A steel gear pin stands upright in the aluminium deck of a small gearbox and is pulled out by hand whenever the gears are changed. This part holds the pin's foot. Heights are from the deck's top face.

- Pin: 2 mm, hardened and ground, foot at −3.8 mm, free end held by a cover.
- A steel pinion turns on the pin and rests on this part at +0.1 mm. Its end face is 3.4 mm across.
- At stall the pin pushes sideways with about 400 N and tries to tilt.
- A motor pocket, 13.2 mm across on an axis 9.1 mm away, comes up to −2.6 mm, so the lower end has little metal beside it.
- Greased, indoors.
- 3,000 a year.

A hard pin that is drawn out and put back would soon wear a hole in aluminium, so its foot goes in a phosphor bronze ring, turned from bar and pressed into the deck.

The bush is 3.9 mm long, from the pin's foot to the pinion's face. That is nearly two pin diameters, enough to hold the pin against tilting and not just sideways. Over the 3.7 mm between its broken edges, 400 N gives 400 / (2 × 3.7) = 54 MPa on average, with more at the mouth. The upper end stands 0.1 mm out of the deck, so the pinion rubs on bronze.

The outside is 3.5 mm (js6) for a seat of 3.48 mm (H7), which leaves about 0.76 mm of deck between the seat and the motor pocket. The bore is reamed to 2.02 mm. Pressing closes it by about half of that play, and the pin still slips in by hand. All edges are broken by 0.1 mm.

The model, in build123d:

```python
"""Deck bush, built upward from its foot, which lies 3.8 mm below the deck's top face.

The constants that end in _Z are heights from the gearbox's underside, 27 mm below that face.
"""

from build123d import *

SLIP = 0.02
EDGE = 0.1
PROUD = 0.1  # a pinion's end stands out of its wheel, as a thrust face
LOW_WHEEL_Z = 27.2
LOW_PINION_Z = LOW_WHEEL_Z - PROUD
PIN_TOP_Z = 37
CENTRE_PIN_D = 2
CENTRE_PIN_L = 13.8
CENTRE_PIN_Z = PIN_TOP_Z - CENTRE_PIN_L
BUSH_D = 3.5
DECK_BUSH_L = LOW_PINION_Z - CENTRE_PIN_Z  # two diameters, so that it clamps the pin's foot


def turned(*profile):
    """The half section of a round piece, from (diameter, height) corners."""
    with BuildSketch(Plane.XZ) as section:
        with BuildLine():
            Polyline(*[(d / 2, z) for d, z in profile], close=True)
        make_face()
    return section.sketch


def ring_section(bore, d, length, edge=EDGE):
    """A plain ring with all four edges broken."""
    return turned((bore + 2 * edge, 0), (d - 2 * edge, 0), (d, edge), (d, length - edge), (d - 2 * edge, length), (bore + 2 * edge, length), (bore, length - edge), (bore, edge))


with BuildPart() as bush:
    revolve(ring_section(CENTRE_PIN_D + SLIP, BUSH_D, DECK_BUSH_L))

result = bush.part
```
